Fixed frame of a pneumatic slide: it guides two shafts and holds the cylinder between them. Datum: front face and the cylinder's axis.
- Shafts 25.4 mm, 66.7 mm either side of the axis, each in two bushings: outside 31.75, length 38.1, flange 38.1 x 3.2. A 39.7 x 4 wiper covers each flange. Bushing centres at least 150 mm apart; the front pair carries 360 N.
- Cylinder: M26 x 1.5 nose with an O-ring behind its thread, shoulder 12 mm behind the front face, 44.9 mm collar from 17 to 22 mm, then a 44 mm barrel running out to the rear.
- Return air from a G1/8 side port must reach the cylinder 12 to 17 mm behind the front face.
- Four 3/8 inch bolts on 76.2 x 80 mm; 5/16-18 threads in the same rows.
- Cylinder thrust up to 1.1 kN. Height under 60 mm.
- 500 a year, indoors, with chips about.

An extruded 6061-T6 profile suits 500 a year: about 100 m of it, with the bolt channels and the reliefs over and under the shafts already formed. Along its length only the lands and underside pads are faced. At 50.8 mm high, the profile leaves 2.9 mm above and below the 45 mm cylinder seat.

The seat is bored 110 mm deep from a notch, down to a 12 mm front wall that holds the nose thread. Without the notch the bore would be 191 mm deep. Length is 203.2 mm, which puts the bushing centres 157 mm apart. Each guide bore runs right through, so one reamer pass aligns both bushings, and a wider seat at each end takes flange and wiper.

The return air way runs in from the left side under the guide bore, 4.5 mm and then 4 mm across. The wall between them is 1.2 mm, so it needs a leak test.

The mounting holes are countersunk to only 11.3 mm, so that the 14.3 mm head of a 3/8 inch cap screw sits flat on the channel floor, on a ring up to 1.5 mm wide. A 16 mm countersink would be 1.7 mm wider than the head, which would bear on its edge alone and work loose. The heads are 9.5 mm high in a 9 mm channel, so they stand 0.5 mm above the lands: 51.3 mm in all, still under 60 mm.

The part in CadQuery (millimetres):

```python
"""Body."""

import cadquery as cq

INCH = 25.4
BREAK, LEAD = 0.3, 0.5  # edge break and lead-in chamfer
UNC_5_16_D, UNC_5_16_DRILL = 5 / 16 * INCH, 6.6
UNF_10_D, UNF_10_DRILL = 0.19 * INCH, 4.1
G_1_8_D, G_1_8_DRILL = 9.728, 8.8  # ISO 228 ports with sealing washers in place of taper pipe threads
M26_FINE_D = 26
SHAFT_PITCH = 5.25 * INCH
BUSH_D = 1.25 * INCH
BUSH_FLANGE = INCH / 8
WIPER_D, WIPER_L = 25 / 16 * INCH, 4
BODY_W, BODY_L, BODY_H, BODY_CHAMFER = 7.5 * INCH, 8 * INCH, 2 * INCH, 2
CHANNEL_IN, CHANNEL_OUT, CHANNEL_DEPTH = 28.6, 48, 9
LAND_IN, LOBE_STEP, ROOT_R = 78.5, 3, 0.8
UNDER_STEP, UNDER_CHAMFER = 1.5, 1
WEB_L, NOTCH_W = 122, 54.8
ROW_PITCH = 3 * INCH
BOLT_D, BOLT_SINK, BOLT_PITCH = 10.3, 11.3, 80  # for 3/8 inch bolts, whose 14.3 mm heads need a flat seat round the sink
BODY_TAP_ENDS, BODY_TAP_SINK = (9, 24), 9.4
BODY_TAP_DEPTH, BODY_DRILL_DEPTH = 16, 20
END_TAP_PITCH, END_TAP_Z, END_TAP_SINK = 36, 19, 6  # two 10-32 threads in the front face
END_TAP_DEPTH, END_DRILL_DEPTH = 7.5, 10
SEAT_D, FRONT_WALL = 45, 12  # the seat fits the head's collar, and clears the barrel's drawn skin
GLAND_DEPTH = 1.2
NOSE_D = 24
NOSE_RELIEF = 3
NOSE_SEAT_D = NOSE_D + 2 * GLAND_DEPTH
WAIST_L = 5
PORT_TAP, PORT_DRILL = 6.5, 8.5
SIDE_PORT_Z, AIR_WAY_Z = -17.2, -19.3  # from the axis: the air way passes under the left guide bore
AIR_STEP_D, AIR_STEP_L, AIR_WAY_D, AIR_WAY_L = 4.5, 52, 4, 91
AIR_Y = FRONT_WALL + WAIST_L / 2


def pair(pitch, middle=0):
    return [middle - pitch / 2, middle + pitch / 2]


def grid(xs, ys):
    return [(x, y) for x in xs for y in ys]


SHAFTS = grid(pair(SHAFT_PITCH), [0])
BOLTS = grid(pair(ROW_PITCH), pair(BOLT_PITCH, BODY_L / 2))
BODY_TAPS = grid(pair(ROW_PITCH), sorted([*BODY_TAP_ENDS, *(BODY_L - y for y in BODY_TAP_ENDS)]))
END_TAPS = grid(pair(END_TAP_PITCH), [END_TAP_Z])


def facing_rear(y):
    return cq.Workplane(cq.Plane((0, y, 0), (1, 0, 0), (0, 1, 0)))


def body_section(stock=0):
    """The extrusion across the shafts; stock stands on the lands and pads that are faced."""
    side, top = BODY_W / 2, BODY_H / 2
    lobe, floor, land, edge = top - LOBE_STEP, top - CHANNEL_DEPTH, top + stock, side - BODY_CHAMFER - stock
    upper = [(CHANNEL_IN, land), (CHANNEL_IN, floor), (CHANNEL_OUT, floor), (CHANNEL_OUT, lobe), (LAND_IN, lobe), (LAND_IN, land), (edge, land)]
    under, foot = top - UNDER_STEP, side - UNDER_CHAMFER - stock
    flank = [(side, top - BODY_CHAMFER), (side, UNDER_CHAMFER - top)]
    lower = [(foot, -land), (LAND_IN, -land), (LAND_IN, -under), (CHANNEL_OUT, -under), (CHANNEL_OUT, -land)]
    right = upper + flank + lower
    outline = [*right[::-1], *[(-x, z) for x, z in right]]
    roots = cq.selectors.BoxSelector((-side, -under - 0.1, -1), (side, lobe + 0.1, 1))
    return cq.Sketch().polygon([*outline, outline[0]]).vertices(roots).fillet(ROOT_R)


front = cq.Workplane("XZ")

body = cq.Workplane("XZ").placeSketch(body_section()).extrude(-BODY_L)
body = body.cut(
    cq.Workplane("XY", origin=(0, WEB_L, 0)).box(NOTCH_W, BODY_L, BODY_H, centered=(True, False, True))
)

# Mounting holes in the channels: clearance for 3/8 bolts, and 5/16-18 UNC
body = (
    body.copyWorkplane(cq.Workplane("XY", origin=(0, 0, BODY_H / 2 - CHANNEL_DEPTH)))
    .pushPoints(BOLTS)
    .cskHole(BOLT_D, BOLT_SINK, 90, BODY_H)
    .pushPoints(BODY_TAPS)
    .cskHole(UNC_5_16_D, BODY_TAP_SINK, 90, BODY_TAP_DEPTH)
    .pushPoints(BODY_TAPS)
    .hole(UNC_5_16_DRILL, BODY_DRILL_DEPTH)
)
body = (
    body.copyWorkplane(front)
    .pushPoints(END_TAPS)
    .cskHole(UNF_10_D, END_TAP_SINK, 90, END_TAP_DEPTH)
    .pushPoints(END_TAPS)
    .hole(UNF_10_DRILL, END_DRILL_DEPTH)
)

# Guide bores, H7 and reamed through in line, with a seat for bushing flange and wiper at each end
body = body.copyWorkplane(front).pushPoints(SHAFTS).hole(BUSH_D, BODY_L)
for end in (front, facing_rear(BODY_L)):
    body = (
        body.copyWorkplane(end)
        .pushPoints(SHAFTS)
        .cskHole(WIPER_D, WIPER_D + 2 * LEAD, 90, WIPER_L + BUSH_FLANGE)
        .copyWorkplane(end.workplane(offset=-WIPER_L - BUSH_FLANGE))
        .pushPoints(SHAFTS)
        .cskHole(BUSH_D, BUSH_D + 2 * LEAD, 90, BUSH_FLANGE)
    )

# Cylinder seat, with the nose's seal bore and M26 x 1.5 thread in its floor
body = (
    body.copyWorkplane(facing_rear(WEB_L))
    .pushPoints([(0, 0)])
    .cskHole(SEAT_D, SEAT_D + 2 * LEAD, 60, WEB_L - FRONT_WALL)
    .copyWorkplane(facing_rear(FRONT_WALL))
    .pushPoints([(0, 0)])
    .cskHole(NOSE_SEAT_D, NOSE_SEAT_D + 2 * LEAD, 90, NOSE_RELIEF)
    .copyWorkplane(front)
    .pushPoints([(0, 0)])
    .cskHole(M26_FINE_D, M26_FINE_D + 2 * BREAK, 90, FRONT_WALL)
)

# Return port, G1/8, and its stepped air way to the seat
body = (
    body.copyWorkplane(cq.Workplane(cq.Plane((-BODY_W / 2, AIR_Y, 0), (0, 0, 1), (-1, 0, 0))))
    .pushPoints([(SIDE_PORT_Z, 0)])
    .cskHole(G_1_8_D, G_1_8_D + 2 * BREAK, 90, PORT_TAP)
    .pushPoints([(SIDE_PORT_Z, 0)])
    .hole(G_1_8_DRILL, PORT_DRILL)
    .pushPoints([(AIR_WAY_Z, 0)])
    .hole(AIR_STEP_D, AIR_STEP_L)
    .pushPoints([(AIR_WAY_Z, 0)])
    .hole(AIR_WAY_D, AIR_WAY_L)
)

result = body
```
